- Covers one end of a motor's stator core, so that the coils can be wound over it without touching steel.
- Core: 41 mm bore, 67.85 mm outside, twelve teeth 5.4 mm wide between radii of 22.3 and 29.4 mm, slot mouths 2.4 mm.
- The slots' paper liners stand 1.5 mm out of the core.
- Each tooth gets 45 turns of 0.56 mm wire, laid by a needle from the bore. End turns reach 6.6 mm above the core and must slip neither inward nor outward.
- A 40 mm rotor turns inside; the housing round the end turns has a 65 mm bore.
- Later the end turns are potted in epoxy. Up to 130 °C.
- Both ends of the core use the same piece: 2,000 a year.

The shape repeats twelve times and has to insulate, which suits moulding, even at 2,000 a year. PBT with 30% glass stays stiff at 130 °C, and this grade is flame retardant.

A 1.5 mm plate copies the core's teeth and slots, so the paper liners pass through and end flush with its top. The plate is 64 mm across and clears the housing by 0.5 mm.

Two guides, 5 mm high and 1.2 mm thick, hold the wire. A continuous rim stops it from sliding outward. On each tooth a 7 mm wide tab stops it from falling into the bore. The tabs start 0.3 mm outside the bore's edge, clear of the rotor, and leave the slot mouths open for the needle.

The underside is flat and makes the parting. Rim and tabs taper by 1 degree to release, and 0.25 mm fillets strengthen their feet.

CAD program (CadQuery, mm):

```python
"""End insulator."""

import math
import cadquery as cq

STATOR_BORE = 41
TEETH, TOOTH_W, TOOTH_NECK, TOOTH_ROOT, SLOT_MOUTH, SLOT_R = 12, 5.4, 22.3, 29.4, 2.4, 0.5
INSULATOR_D, INSULATOR_T = 64, 1.5
GUIDE_H, GUIDE_T, GUIDE_W, GUIDE_R, GUIDE_DRAFT = 5, 1.2, 7, 0.25, 1


def polar(radius, angle):
    return radius * math.cos(math.radians(angle)), radius * math.sin(math.radians(angle))


HALF_SLOT = 180 / TEETH
SLOT_SLOPE = math.tan(math.radians(HALF_SLOT))


def both_sides(side, middle):
    """An outline in the slot that follows the tooth on +x, from its (x, y) corners on that tooth's side and its tip in the slot's middle."""
    cos, sin = polar(1, 2 * HALF_SLOT)
    return [*side, (middle, middle * SLOT_SLOPE), *[(x * cos + y * sin, x * sin - y * cos) for x, y in side[::-1]]]


def beside_middle(x, width):
    """The y at which a gap of that width, along the slot's middle, ends toward the tooth."""
    return x * SLOT_SLOPE - width / 2 / math.cos(math.radians(HALF_SLOT))


def slot_corners():
    """The slot, from its mouth in the bore round and back."""
    mouth = [(x, beside_middle(x, SLOT_MOUTH)) for x in (STATOR_BORE / 2 - 2, TOOTH_NECK)]
    return both_sides([*mouth, (TOOTH_NECK, TOOTH_W / 2), (TOOTH_ROOT, TOOTH_W / 2)], TOOTH_ROOT)


def toothed_ring(outside, thickness):
    ring = cq.Workplane("XY").circle(outside / 2).circle(STATOR_BORE / 2).extrude(thickness)
    # only the corners beside the teeth are round, not those at the mouth or in the slot's middle
    slot = (
        cq.Workplane("XY")
        .polyline(slot_corners())
        .close()
        .extrude(thickness)
        .edges("|Z")
        .filter(lambda e: abs(e.Center().x * SLOT_SLOPE - e.Center().y) > SLOT_MOUTH)
        .fillet(SLOT_R)
    )
    for i in range(TEETH):
        ring = ring.cut(slot.rotate((0, 0, 0), (0, 0, 1), i * 360 / TEETH))
    return ring


def make_end_insulator():
    """Covers the stack's end; a rim and a tab on each tooth keep the coils in place."""
    draft = 2 * GUIDE_H * math.tan(math.radians(GUIDE_DRAFT))
    rim_bore, top = INSULATOR_D - 2 * GUIDE_T, INSULATOR_T + GUIDE_H
    rim = (
        cq.Workplane("XZ")
        .polyline([
            (rim_bore / 2, INSULATOR_T),
            (INSULATOR_D / 2, INSULATOR_T),
            ((INSULATOR_D - draft) / 2, top),
            ((rim_bore + draft) / 2, top),
        ])
        .close()
        .revolve(360, (0, 0, 0), (0, 1, 0))
    )
    tabs = (
        cq.Workplane("XY", origin=(0, 0, INSULATOR_T))
        .polarArray((STATOR_BORE / 2 + TOOTH_NECK) / 2, 0, 360, TEETH)
        .rect(GUIDE_T, GUIDE_W)
        .extrude(GUIDE_H, taper=GUIDE_DRAFT)
    )
    insulator = toothed_ring(INSULATOR_D, INSULATOR_T).union(rim).union(tabs)

    # the feet of the rim and of the tabs
    deck = insulator.faces("|Z").filter(lambda f: abs(f.Center().z - INSULATOR_T) < 1e-4).val()
    tab_feet = sorted(deck.innerWires(), key=lambda wire: wire.Length())[:TEETH]
    feet = [edge for wire in [deck.outerWire(), *tab_feet] for edge in wire.Edges()]
    return insulator.newObject(feet).fillet(GUIDE_R)


result = make_end_insulator()
```
